We need 2,000 a year of the second deck of a quadcopter frame. It lies on the four arms and carries the electronics. Origin at the frame's centre, nose toward −y.

Pressed in from above: M3 nuts that ask for 4.2 mm holes, at (±15.25, ±15.25) and (±25.6, ±20), and M2 inserts that ask for 3.2 mm, at (±11.5, 51). Each arm brings 1.2 N m at its outer nut, shared with the deck below.

Hexagon standoffs, 5 mm across flats, stand at (±13, ±27) on M3 screws and must not turn at 0.6 N m. M3 board screws pass at (±10, ±10), M2.5 screws at (±10.25, 74).

A video unit centred on (0, 51) has soft 4.3 mm posts on a 25.5 mm square, or M2 screws on a 20 mm square.

Two 4.5 mm battery leads start from a plug 8.5 mm above the plate, at x ±3.6, y 74. They drop through, bending forward at a radius of 13.5 mm, and must rise again close behind the centre. They must not chafe.

The leads shape this plate. They drop through a window 12.4 mm wide, from y 62.5 to 74.8, long enough for the bend, and rise through two slots 5.5 mm wide. Both rims of these openings are chamfered 0.4 mm, since a sharp laminate edge would cut the insulation. Between them the leads pass under the window at y 43 to 59, whose lower rim would chafe them if it were left sharp, so this window has the same 0.4 mm chamfer on both rims.

The plate is 2.5 mm phenolic laminate, routed. That will not do for flight: the frame's arms and plates are sized for T700 carbon fibre laminate and must be flown in it, so a plate that is to fly must be routed from 2.5 mm T700 sheet. Each standoff gets a hexagon pocket 5.3 mm across flats and 0.5 mm deep. The standoff is 5.8 mm across its corners, so it cannot turn.

The nuts' flanges lie on top, so the screws from below pull them onto the plate and not out of it.

Post holes are 4.5 mm and M2 holes 2.2 mm. Between them only 0.5 mm of laminate would remain, a sliver that breaks out, so a 2 mm slot joins each pair. Lobes spread the arm load round the outer nuts, and more windows take out weight.

The part in CadQuery (millimetres):

```python
"""Middle plate."""

import math
import cadquery as cq

PLATE_T = 2.5
PLATE_CHAMFER = 0.4
CORNER = 0.8  # least inside corner in routed sheet
ARM_ANGLE = 38
STACK = 30.5  # 30.5 x 30.5 M3 board stack
SMALL_STACK = 20  # 20 x 20 M3 board stack
VIDEO, SMALL_VIDEO = 25.5, 20  # M2 squares of the video unit
VIDEO_Y = 51
OUTER_SCREW_U = 32.5
POST_X, POST_Y = 13, 27
RAIL_SCREW_X = 11.5
TAIL_X, TAIL_Y = 10.25, 74  # the ears of an XT60 panel plug
M2_HOLE, M25_HOLE, M3_HOLE = 2.2, 2.7, 3.2
COS, SIN = math.cos(math.radians(ARM_ANGLE)), math.sin(math.radians(ARM_ANGLE))


def from_arm(u, v):
    """Along and across an arm, to the frame's x and y."""
    return (u * COS - v * SIN, u * SIN + v * COS)


def flip_x(corners):
    return [(-x, y, *rest) for x, y, *rest in reversed(corners)]


def flip_y(corners):
    return [(x, -y, *rest) for x, y, *rest in reversed(corners)]


def whole(half):
    return half + flip_x([c for c in half if c[0]])


def moved(corners, dx, dy):
    return [(x + dx, y + dy, *rest) for x, y, *rest in corners]


def pair(x, y):
    return [(x, y), (-x, y)]


def four(x, y, middle=0):
    return pair(x, middle + y) + pair(x, middle - y)


def rounded(sketch, corners):
    """The closed wire through the corners, each rounded to its radius."""
    points, arcs = [cq.Vector(x, y) for x, y, _ in corners], []
    for k, (_, _, radius) in enumerate(corners):
        point = points[k]
        back, ahead = (points[k - 1] - point).normalized(), (points[(k + 1) % len(points)] - point).normalized()
        half = back.getAngle(ahead) / 2
        reach = radius / math.tan(half)
        middle = point + (back + ahead).normalized() * (radius / math.sin(half) - radius)
        arcs.append((point + back * reach, middle, point + ahead * reach))
    sketch = sketch.moveTo(arcs[-1][2].x, arcs[-1][2].y)
    for start, middle, end in arcs:
        sketch = sketch.lineTo(start.x, start.y).threePointArc((middle.x, middle.y), (end.x, end.y))
    return sketch.close()


def profiles(outlines, z=0):
    sketch = cq.Workplane("XY", origin=(0, 0, z))
    for corners in outlines:
        sketch = rounded(sketch, corners)
    return sketch


ARM_SCREWS = four(STACK / 2, STACK / 2) + four(*from_arm(OUTER_SCREW_U, 0))
SMALL_STACK_HOLES = four(SMALL_STACK / 2, SMALL_STACK / 2)
POSTS = four(POST_X, POST_Y)
RAIL_SCREWS = pair(RAIL_SCREW_X, VIDEO_Y)
TAIL_SCREWS = pair(TAIL_X, TAIL_Y)
VIDEO_HOLES = four(VIDEO / 2, VIDEO / 2, VIDEO_Y)
SMALL_VIDEO_HOLES = four(SMALL_VIDEO / 2, SMALL_VIDEO / 2, VIDEO_Y)
KEY_WINDOW, KEY_WINDOW_R = 8, 2
WAIST_X, WAIST_Y = 22.3, 5.3
SHOULDER = (19.5, 28.3)
LOBE = [(WAIST_X, WAIST_Y, 2), (33.6, 16.8, 2.5), (32.8, 21, 4), (27.5, 27.6, 4), (23.5, 29, 4), (*SHOULDER, 2)]
CLAMP = flip_y(LOBE) + LOBE
NOTCH_X, NOTCH_HALF = 15, 8
TAIL_HALF, TAIL_STEP, TAIL_END = 13, 69.6, 81.3
REAR_DECK = [(15.7, 30.5, 2), (17, 41.5, 1.5), (NOTCH_X, VIDEO_Y - NOTCH_HALF, 1.1), (NOTCH_X, VIDEO_Y + NOTCH_HALF, 1.1), (17, 60.5, 1.5), (15.8, TAIL_STEP, 1.5),
             (TAIL_HALF, TAIL_STEP, 1.1), (TAIL_HALF, TAIL_END, 1.5), (8, TAIL_END, 1.5), (3.5, 76.5, 1.5)]
MIDDLE_OUTLINE = whole([(14, -31.3, 2)] + CLAMP + REAR_DECK)
DECK_VENT = [(1.1, 15, 1), (6.6, 15, 1), (6.6, 32, 1.5), (3.5, 34, 1.5), (1.1, 34, 1)]
FRONT_DECK_VENT = [(2.4, -26, 1), (6.6, -26, 1), (6.6, -15, 1), (2.4, -15, 1)]
DECK_WINDOW = whole([(4.5, 43, 1.5), (7.6, 46, 1.5), (7.6, 56, 1.5), (4.5, 59, 1.5)])
KEYHOLE_W = 2  # joins the holes of the two video squares, which would leave a sliver between them
LEADS_HALF = 6.2
PLUG_WINDOW = whole([(LEADS_HALF, 62.5, 2), (LEADS_HALF, 74.8, 2)])
POCKET_AF, POCKET_DEPTH = 5.3, 0.5  # place the stack standoffs and keep them from turning
POCKET = [(POCKET_AF / math.sqrt(3) * math.cos(k * math.pi / 3), POCKET_AF / math.sqrt(3) * math.sin(k * math.pi / 3), CORNER) for k in range(6)]
POCKETS = [moved(POCKET, *place) for place in POSTS]


def both_sides(*windows):
    return [w for window in windows for w in (window, flip_x(window))]


def square(side, radius):
    return whole([(side / 2, -side / 2, radius), (side / 2, side / 2, radius)])


MIDDLE_WINDOWS = [square(KEY_WINDOW, KEY_WINDOW_R), *both_sides(FRONT_DECK_VENT)]
LEAD_WINDOWS = [PLUG_WINDOW, DECK_WINDOW, *both_sides(DECK_VENT)]  # the leads pass through these, and under DECK_WINDOW
SEAT_HOLE_D = 4.5
PRESS_NUT_D = 4.2
INSERT_NUT_D = 3.2


def holes(*patterns):
    """A sketch of round holes; each pattern is a diameter and its places."""
    sketch = cq.Workplane("XY")
    for d, places in patterns:
        sketch = sketch.pushPoints(places).circle(d / 2)
    return sketch


MIDDLE_HOLES = [(M3_HOLE, SMALL_STACK_HOLES + POSTS), (M25_HOLE, TAIL_SCREWS), (M2_HOLE, SMALL_VIDEO_HOLES), (SEAT_HOLE_D, VIDEO_HOLES)]
MIDDLE_SEATS = [(PRESS_NUT_D, ARM_SCREWS), (INSERT_NUT_D, RAIL_SCREWS)]

plate = profiles([MIDDLE_OUTLINE]).extrude(PLATE_T)
plate = plate.faces(">Z").edges().chamfer(PLATE_CHAMFER)
plate = plate.cut(profiles(LEAD_WINDOWS).extrude(PLATE_T))
window_rims = [edge for face in plate.faces("|Z").vals() for wire in face.innerWires() for edge in wire.Edges()]
plate = plate.newObject(window_rims).chamfer(PLATE_CHAMFER)  # both rims, to spare the leads
plate = plate.cut(profiles(POCKETS, PLATE_T).extrude(-POCKET_DEPTH))
plate = plate.cut(profiles(MIDDLE_WINDOWS).extrude(PLATE_T))
plate = plate.cut(holes(*MIDDLE_HOLES, *MIDDLE_SEATS).extrude(PLATE_T))
for (x0, y0), (x1, y1) in zip(SMALL_VIDEO_HOLES, VIDEO_HOLES):
    keyhole = (
        cq.Workplane("XY")
        .center((x0 + x1) / 2, (y0 + y1) / 2)
        .slot2D(math.hypot(x1 - x0, y1 - y0) + KEYHOLE_W, KEYHOLE_W, math.degrees(math.atan2(y1 - y0, x1 - x0)))
        .extrude(PLATE_T)
    )
    plate = plate.cut(keyhole)

result = plate
```
